Inside a cable drum with a 3 mm steel wall and an inner radius of 177 mm, this anchor holds the end of a 6 mm steel rope that takes the pull off the hoses wound with it. The rope ends in a 1 t shackle with an 11 mm pin and a 17 mm jaw; the pin lies parallel to the drum's axis at a radius of 150 mm, and the rope leaves it tangentially with up to 4.6 kN. An 80 mm shaft stub on the axis ends 33 mm short of the anchor, and from it a 30 mm hose end, 16 mm off the axis, and a 12 mm cable run on past the anchor. The drum stands outdoors, and 40 anchors are made a year.

A flat lug is enough, because the rope pulls in its plane. It is laser-cut from 8 mm S235, which welds readily to the drum and leaves room in the 17 mm jaw.

The outer edge is cut to the drum's 177 mm radius, so it meets the wall along its full 44 mm width without fitting. The pull acts 27 mm inside that edge: 4.6 kN x 27 mm is 124 N m, and the 8 x 44 mm section has 2.6 cm³, which gives 48 MPa at the weld.

The eye is 16 mm, an easy fit for the 11 mm pin. The inner end is a half circle about the eye, leaving 14 mm of steel round it and at least 97 mm to the hose end.

CAD program (build123d, mm):

```python
"""Rope anchor."""

from build123d import *

CUT = Mode.SUBTRACT
DRUM_D = 360
DRUM_T = 3
ANCHOR_T = 8
ANCHOR_W = 44
ANCHOR_R = 150
ANCHOR_EYE_D = 16


def holes(d, places, mode=CUT):
    with Locations(*places):
        Circle(d / 2, mode=mode)


with BuildPart() as part:
    with BuildSketch():
        with Locations((ANCHOR_R + ANCHOR_W / 2, 0)):
            SlotCenterToCenter(ANCHOR_W, ANCHOR_W)
        Circle(DRUM_D / 2 - DRUM_T, mode=Mode.INTERSECT)
        holes(ANCHOR_EYE_D, [(ANCHOR_R, 0)])
    extrude(amount=ANCHOR_T / 2, both=True)

result = part.part
```
